Design the hollow core of a water monitor's swivel: it turns, and 150 L/s at 1.6 MPa flows through a 100 mm passage. Heights are from the fixed housing's lower face.

- O-ring 108 × 4 in a 115.2 mm bore, at 12.5; the bore's floor is at 5
- Lip seal for a 115 mm shaft, 25 to 37
- Lock nut M120 × 2, 38 to 58
- Worm wheel, 120.1 mm bore, key 8 × 7 × 36, 58 to 101
- Bearing, 120 mm bore, 101 to 126, shoulder 133 mm
- Fixed cap, up to 134
- Next pipe at 152: four M10 on 178 mm, O-ring 113 × 4

A fixed block, 24 mm wide and 102.5 mm from the axis, ends the travel at ±92° in one swivel, and at −115° and +2° in the other, where plus is clockwise as seen from the next pipe. One part serves both. The jet bends it with 2 kN m above the bearing. 80 a year.

Everything is threaded on from the nose, so the diameters step up: 115 mm for the seals, 120 for nut, wheel and bearing, 133 for the shoulder, and a 202 mm flange. The nut clamps wheel and bearing against that shoulder.

Solid bar would weigh about 37 kg for a 7 kg part. I sand-cast it in 304, flange up, with one core for the passage. The flange is turned first for a true grip; then seats, seal groove and thread follow in one chucking, so they run true to each other.

Stress is low: 2 kN m on the 120/100 mm section where it enters the bearing is 23 MPa. The thinnest wall, 4.4 mm under the O-ring, sees 18 MPa.

The flange starts at 135, 1 mm above the cap. Its rim has four M10 holes. Two screws go in for one swivel's range or the other's, and their heads meet the block.

The model, in CadQuery:

```python
"""Spigot."""

import math
import cadquery as cq

WATERWAY = 100
JOINT_PCD = 178
HOUSING_H = 96
LID_H = 30
RACE_CAP_T = 8
SWIVEL_L = 152
SPIGOT_D = 120
SHAFT_GRIP = 0.01  # k5, in a bearing
SLEW_RANGE, ELEVATION_RANGE = (-92, 92), (-115, 2)

RACE_TOP = HOUSING_H + LID_H
RACE_SHOULDERS = (133, 164)  # the catalogue's, on the shaft and in the housing
SPIGOT_NOSE, SPIGOT_FOOT, SPIGOT_FLANGE, SPIGOT_FLANGE_Z = 115, 6, 202, RACE_TOP + RACE_CAP_T + 1
SEAL_Z, SEAL_GROOVE, SEAL_DEPTH = 12.5, 4.8, 3.2  # for a 4 mm O-ring
FACE_GROOVE = (111, 121.6, 3.1)  # inside, outside and depth, for the O-ring 113 x 4
NUT_Z = 38
NUT_H = 20
WHEEL_FROM = NUT_Z + NUT_H
KEY_W, KEY_H, KEY_L, KEY_SINK, KEY_Z = 8, 7, 36, 4, 80
STOP_X = SPIGOT_FLANGE / 2 + 1.5
STOP_NOSE = 12
DOG_Z, DOG_HEAD, DOG_HOLE = (SPIGOT_FLANGE_Z + SWIVEL_L) / 2, 16, 22
DOG_LEAD = math.degrees(math.atan2(STOP_NOSE, STOP_X) + math.asin(DOG_HEAD / 2 / math.hypot(STOP_X, STOP_NOSE)))
DOGS = {"monitor slew": (DOG_LEAD - SLEW_RANGE[0], -DOG_LEAD - SLEW_RANGE[1]),  # screws in the flange's rim, whose heads meet the stop
        "monitor elevation": (DOG_LEAD + ELEVATION_RANGE[1], ELEVATION_RANGE[0] - DOG_LEAD)}
SEAL_BORE = SPIGOT_NOSE + 0.2


def groove(diameter, floor, z, width):
    """The corners of a groove in a half section that runs upward."""
    return [(diameter, z - width / 2), (floor, z - width / 2), (floor, z + width / 2), (diameter, z + width / 2)]


def spigot_blank():
    """From its nose: the O-ring, the lip seal's track, M120x2 for the lock nut, and the seat of wheel and bearing."""
    journal = SPIGOT_D + SHAFT_GRIP
    # (diameter, z)
    section = [
        (WATERWAY, SPIGOT_FOOT),
        (SPIGOT_NOSE - 2 * 1.5, SPIGOT_FOOT), (SPIGOT_NOSE, SPIGOT_FOOT + 1.5),
        *groove(SPIGOT_NOSE, SEAL_BORE - 2 * SEAL_DEPTH, SEAL_Z, SEAL_GROOVE),
        (SPIGOT_NOSE, NUT_Z),
        (SPIGOT_D - 2 * 1.2, NUT_Z), (SPIGOT_D, NUT_Z + 1.2),
        (SPIGOT_D, WHEEL_FROM + 4), (journal, WHEEL_FROM + 5),
        (journal, RACE_TOP), (RACE_SHOULDERS[0], RACE_TOP),
        (RACE_SHOULDERS[0], SPIGOT_FLANGE_Z),
        (SPIGOT_FLANGE - 2 * 0.5, SPIGOT_FLANGE_Z), (SPIGOT_FLANGE, SPIGOT_FLANGE_Z + 0.5),
        (SPIGOT_FLANGE, SWIVEL_L - 0.5), (SPIGOT_FLANGE - 2 * 0.5, SWIVEL_L),
        (WATERWAY, SWIVEL_L),
    ]
    return (
        cq.Workplane("XZ")
        .polyline([(diameter / 2, z) for diameter, z in section])
        .close()
        .revolve(360, (0, 0), (0, 1))
    )


inside, outside, depth = FACE_GROOVE
face_groove = (
    cq.Workplane("XY", origin=(0, 0, SWIVEL_L))
    .circle(outside / 2)
    .circle(inside / 2)
    .extrude(-depth)
)

joint_holes = (
    cq.Workplane("XY", origin=(0, 0, SPIGOT_FLANGE_Z - 1))
    .polarArray(JOINT_PCD / 2, 45, 360, 4)
    .circle(10 / 2)
    .extrude(SWIVEL_L - SPIGOT_FLANGE_Z + 2)
)

spigot = spigot_blank().cut(face_groove).cut(joint_holes)

dog_hole = cq.Workplane("YZ", origin=(SPIGOT_FLANGE / 2, 0, DOG_Z)).circle(10 / 2).extrude(-DOG_HOLE)
for angles in DOGS.values():
    for angle in angles:
        spigot = spigot.cut(dog_hole.rotate((0, 0, 0), (0, 0, 1), angle))

keyway = (
    cq.Workplane("YZ", origin=(SPIGOT_D / 2 - KEY_SINK, 0, KEY_Z))
    .slot2D(KEY_L, KEY_W, 90)
    .extrude(KEY_H)
)

result = spigot.cut(keyway)
```
